Four of these carry the motors of a racing quadcopter; we need 12,000 a year, and one part must serve every corner. Datum: the frame's centre, u outward along the arm, v across.

The root is clamped between two flat plates out to u = 36. M3 bolts pass at (8.75, 0), (21.4, 3.0) and (30, 0). Neighbouring arms meet this one along lines through the datum at +53 and -37 degrees to u. Leave 0.1 mm to each line, so that roots support each other in a crash. A post 5.8 mm across its corners stands at (27.1, 12.7).

The motor sits at u = 112.5 and is 28 mm across. It has four M3 threads at 45 degrees to the arm, on a 16 or 19 mm circle, and its shaft end needs a clear hole below. It pulls up with 15 N. The outer end should take a 100 N knock and shield the motor from head-on hits. Motor leads lie on top and may chafe.

I mill the arm from 4 mm glass-epoxy laminate (G10 or FR4), which insulates the leads. It is flat and has no upper side, so turning it over gives the other hand.

The root is a right-angled point that follows the two lines with 0.1 mm of play. From 21 mm wide there it narrows to a 16 mm waist, passing the post, then widens to 24 mm under the motor. Four radial slots take both bolt circles, round an 8 mm hole for the shaft end. The tip runs 22 mm past the motor's axis, 8 mm beyond its bell, so it meets an obstacle before the motor does. A second 8 mm hole sits in the tip.

The weakest section is at the outer bolt: 15.7 mm net, modulus 42 mm³. Thrust gives 15 x 82.5/42 = 29.5 MPa, which is safe. The knock gives 250 MPa against roughly 340, so the arm takes 340 x 42/104.7 = 136 N at the tip and meets that target. Phenolic laminate would save some 4 g an arm, but at roughly 120 MPa it would break near 50 N. Carbon laminate would meet the target but conducts.

The part in build123d (millimetres):

```python
"""Arm. One arm serves all four corners: it is turned over for two of them."""

import math
from build123d import *

M3_CLEAR = 3.2
ARM_T = 4  # glass-epoxy laminate, G10 or FR4; phenolic would break at half the knock the tip must take
DIAGONAL, ARM_ANGLE = 225, 37
MOTOR_U = DIAGONAL / 2
ROOT_HALF, ROOT_PLAY, ROOT_R = 10.5, 0.1, 1  # a knock takes up the bolts' play, and the roots then bear on each other along both centre lines
ARM_EDGE = [(55, 8, 300), (89, 8, 50), (103.5, 12.2, 12), (124.5, 12, 17)]  # corners as u, v, radius
ARM_TIP = (139.5, 0, 8)
INNER_BOLT_U, OUTER_BOLT_U = 8.75, 30
STACK_PITCH = 30.5  # standard flight controller square
SHAFT_RELIEF_D, TIP_HOLE_D, TIP_HOLE_OFFSET = 8, 8, 12
MOTOR_PCD, MOTOR_PCD_WIDE = 16, 19  # the slots take both standard motor patterns


def outline(corners):
    """A plate's outline through corners (x, y, radius), anticlockwise."""
    with BuildSketch(mode=Mode.PRIVATE) as sketch:
        Polygon(*[(x, y) for x, y, _ in corners], align=None)
        for x, y, radius in corners:
            if radius:
                fillet(sketch.vertices().sort_by_distance((x, y, 0))[0], radius)
    return sketch.sketch


slope = math.tan(math.radians(ARM_ANGLE))
point = Vector(ROOT_PLAY, ROOT_PLAY).rotate(Axis.Z, -ARM_ANGLE)
root = [(point.X + (ROOT_HALF - point.Y) * slope, ROOT_HALF, ROOT_R), (point.X, point.Y, ROOT_R), (point.X + (ROOT_HALF + point.Y) / slope, -ROOT_HALF, ROOT_R)]
stack_hole = Vector(STACK_PITCH / 2, STACK_PITCH / 2).rotate(Axis.Z, -ARM_ANGLE)
with BuildPart() as arm:
    extrude(outline(root + [(u, -v, radius) for u, v, radius in ARM_EDGE] + [ARM_TIP] + ARM_EDGE[::-1]), ARM_T)
    with Locations((INNER_BOLT_U, 0), stack_hole, (OUTER_BOLT_U, 0)):
        Hole(M3_CLEAR / 2)
    with BuildSketch():
        with Locations((MOTOR_U, 0)):
            Circle(SHAFT_RELIEF_D / 2)
            with PolarLocations((MOTOR_PCD + MOTOR_PCD_WIDE) / 4, 4, 45):
                SlotCenterToCenter((MOTOR_PCD_WIDE - MOTOR_PCD) / 2, M3_CLEAR)
        with Locations((MOTOR_U + TIP_HOLE_OFFSET, 0)):
            Circle(TIP_HOLE_D / 2)
    extrude(amount=ARM_T, mode=Mode.SUBTRACT)

result = arm.part
```
